Inside a swinging arm, two braided lead bundles, 4 and 3.4 mm thick, run up to a servo motor's plugs. Something must take their pull off the plugs and hold them away from the motor's belt pulley.

Measure from the motor shaft's axis (x = 0, y = 0) and the pocket's floor (z = 0).
- The motor's sliding plate reaches x = 23.5 at the end of its travel, the pulley x = 20.4.
- The pocket's end wall is at x = 43, and the pocket is 44 mm wide.
- The leads enter through a 16 mm hole in that wall, centred 11 mm up.
- The plugs stand at y = -7.5 and 7.5, their undersides 79 and 99 mm up.
- Two M3 threads in the floor at x = 35, y = ±6.
- Each bundle is held by a small cable tie.
- The arm turns at up to 360 degrees/s and reverses often. The space is dry.
- 200 needed yearly.

Only the leads' own weight and swing load this piece, so a strip of 1.52 mm 5052-H32 will do. It is laser cut and bent once. This alloy takes the 1.6 mm inside radius.

The upright stands at x = 24, which is 0.5 mm clear of the motor plate at the end of its travel. The leads are tied to its far side, so a 24 mm wide sheet stands between them and the pulley. The 16 mm foot points away from the motor and ends 3 mm short of the end wall, with two 3.4 mm holes for the M3 screws.

At the top are two fingers, 13 mm apart, one for each bundle. Each is 5 mm wide and 6 mm long under a 10 mm wide head, so a tie can't slip off upward. The bracket ends 49 mm up. The free 30 mm or more above it lets the leads bend into their plugs. Corners at the fingers are rounded by 1 mm to spare the braid.

CAD program (build123d, mm):

```python
"""Lead bracket. Takes the pull of the swinging leads off the A motor's plugs, and keeps them from its pulley.
Y here is the brief's x plus 75, so the motor shaft's axis is at Y = 75. X runs against the brief's y, and Z = 0 is the pocket's floor."""

from build123d import *

CLEAR = {3: 3.4, 4: 4.5, 5: 5.5, 6: 6.6}
ROUND = 1
HOLDER_T, HOLDER_BEND, HOLDER_W, HOLDER_FOOT, HOLDER_SCREW = 1.52, 1.6, 24, 16, (6, 11)
FINGER_W, FINGER_L, FINGER_HEAD = 5, 6, 3
A_HOLDER = dict(back=99, height=49, fingers=(-6.5, 6.5))
DOWN = (Align.CENTER, Align.CENTER, Align.MAX)


def at(points, z=0):
    return [Pos(x, y, z) for x, y in points]


def bore(places, d, depth):
    """Holes that go down from each place."""
    with Locations(*places):
        Cylinder(d / 2, depth, align=DOWN, mode=Mode.SUBTRACT)


def holder_screws(holder, z=0):
    return at([(i * HOLDER_SCREW[0], holder["back"] + HOLDER_SCREW[1]) for i in (-1, 1)], z)


def holder_upright(holder):
    """A tie bracket above its bend: a stem, a cross bar and a finger for each cable tie."""
    foot, root, (left, right) = HOLDER_T + HOLDER_BEND, holder["height"] - FINGER_L - FINGER_HEAD, holder["fingers"]
    rising = (Align.CENTER, Align.MIN)
    with BuildSketch() as upright:
        with Locations((0, foot)):
            Rectangle(HOLDER_W, root - foot, align=rising)
        with Locations((left - FINGER_W / 2, root)):
            Rectangle(right - left + FINGER_W, FINGER_L, align=(Align.MIN, Align.MAX))
        with Locations((left, root), (right, root)):
            Rectangle(FINGER_W, FINGER_L, align=rising)
            with Locations((0, FINGER_L)):
                Rectangle(2 * FINGER_W, FINGER_HEAD, align=rising)
        fillet(upright.vertices().sort_by(Axis.Y)[2:], ROUND)
    return upright.sketch


holder = A_HOLDER

outer, back = HOLDER_T + HOLDER_BEND, holder["back"]
with BuildPart() as bracket:
    with BuildSketch(Plane.YZ):
        with Locations((back + outer, outer)):
            Circle(outer)
            Circle(HOLDER_BEND, mode=Mode.SUBTRACT)
            Rectangle(outer, outer, align=Align.MAX, mode=Mode.INTERSECT)
        with Locations((back + outer, 0)):
            Rectangle(HOLDER_FOOT - outer, HOLDER_T, align=Align.MIN)
    extrude(amount=HOLDER_W / 2, both=True)
    extrude(Plane.XZ.offset(-back) * holder_upright(holder), -HOLDER_T)
    bore(holder_screws(holder, HOLDER_T), CLEAR[3], HOLDER_T)

result = bracket.part
```
